Part of a turning sensor head on an indoor rover: it holds an ultrasonic ranger so that it looks forward, beside the servo that turns it. Origin on the turning axis, x forward, y left, z up.

Mount
- Flat face at y -11, from x -20 to 12 and z -20 to 0, with M4 threads at x -11 and -2.5, z -13.
- M4 x 6 button-head screws, which must enter 4 mm.

Ranger
- Board 20 mm wide (y), 43 high and 1.6 thick, centred at y -24, z -20, its front face at x 6.1. That face may be touched only round its screw holes.
- M2 holes at (-7.5, 19) and (7.5, -19) from the board's centre, as y and z.
- Two transducers, 16 mm in diameter and 12 long, 11.5 mm above and below the centre.
- A light sensor, 4 mm in diameter and 4 mm high, at y -30, z -20, which needs a free view.

Load: a blocked servo pushes with 0.18 N m. Eighteen a year.

The mount faces sideways and the ranger forward, so the part is an angle: a leg on the mount and a plate in front of the board, both 2.5 mm thick. It is sintered from PA12 powder, which forms the raised seats and sunk screw seats in one go.

Two bosses, 1.5 mm high, carry the board at its screws and keep the plate off the rest of it. Boss and plate make 4 mm, so the light sensor ends flush in its 5 mm window. The transducers pass through 16.6 mm holes and stand 8 mm proud.

In the leg, 8.2 mm seats leave 2 mm under the screw heads, so that M4 x 6 screws enter the full 4 mm. Towards the plate the leg runs down to z -28 and braces it.

If the plate's outer edge, 34.5 mm from the axis, is blocked, it takes 5.2 N. Beside the transducer holes that makes about 5 MPa, far below the nylon's strength.

The part in build123d (millimetres):

```python
"""Sonar bracket."""

from build123d import *

UP = (Align.CENTER, Align.CENTER, Align.MIN)
M2_CLEAR = 2.4
M4_CLEAR = 4.5
PCB = 1.6
CRADLE_W = 22
CRADLE_H = 20
CHEEK_SCREWS = (-11, -2.5)
CHEEK_SCREW_Z = -13
CHEEK_GRIP = 2
BRACKET_T, BRACKET_X0, BRACKET_TOP, RANGER_Z, RANGER_H = 2.5, -16, -2, -20, 45
SONAR_Y, SONAR_X, SONAR_BOARD, SONAR_GAP = -24, 4.5, (20, 43), 1.5
TRANSDUCER_D = 16
TRANSDUCER_PITCH = 23
SONAR_HOLES = [(-7.5, 19), (7.5, -19)]


def facing(origin, z_dir, x_dir=None):
    """The place of a copy whose own z points along z_dir."""
    return Location(Plane(origin=origin, x_dir=x_dir, z_dir=z_dir))


def ranger_bracket(side, plate_x, middle, width):
    """An angle: its leg lies on the mount's flat face (the cheek of the servo's cradle), its plate, from plate_x forward, carries a ranger."""
    cheek = side * CRADLE_W / 2
    with BuildPart() as bracket:
        with BuildSketch(Plane.XZ.offset(-cheek)):
            Polygon((BRACKET_X0, BRACKET_TOP), (BRACKET_X0, -CRADLE_H), (plate_x - 6, -CRADLE_H), (plate_x + BRACKET_T, -CRADLE_H - 8), (plate_x + BRACKET_T, BRACKET_TOP), align=None)
            with Locations(*[(x, CHEEK_SCREW_Z) for x in CHEEK_SCREWS]):
                Circle(M4_CLEAR / 2, mode=Mode.SUBTRACT)
        extrude(amount=BRACKET_T, dir=(0, side, 0))
        with Locations(*[facing((x, cheek + side * CHEEK_GRIP, CHEEK_SCREW_Z), (0, side, 0)) for x in CHEEK_SCREWS]):
            Cylinder(4.1, BRACKET_T, align=UP, mode=Mode.SUBTRACT)  # seats of the screws' heads
        with BuildSketch(Plane.YZ.offset(plate_x)):
            edge = middle + side * width / 2
            with Locations(((cheek + edge) / 2, RANGER_Z)):
                RectangleRounded(abs(edge - cheek), RANGER_H, 1)
        extrude(amount=BRACKET_T)
    return bracket.part


front = Plane.YZ.offset(SONAR_X + PCB)
with BuildPart() as bracket:
    add(ranger_bracket(-1, SONAR_X + PCB + SONAR_GAP, SONAR_Y, SONAR_BOARD[0] + 1))
    with BuildSketch(front):
        with Locations((SONAR_Y, RANGER_Z)), Locations(*SONAR_HOLES):
            Circle(2.3)
    extrude(amount=SONAR_GAP)
    with BuildSketch(front):
        with Locations((SONAR_Y, RANGER_Z)):
            with GridLocations(0, TRANSDUCER_PITCH, 1, 2):
                Circle(TRANSDUCER_D / 2 + 0.3)
            with Locations(*SONAR_HOLES):
                Circle(M2_CLEAR / 2)
            with Locations((-6, 0)):
                Circle(2.5)  # window of the light sensor
    extrude(amount=SONAR_GAP + BRACKET_T, mode=Mode.SUBTRACT)

result = bracket.part
```
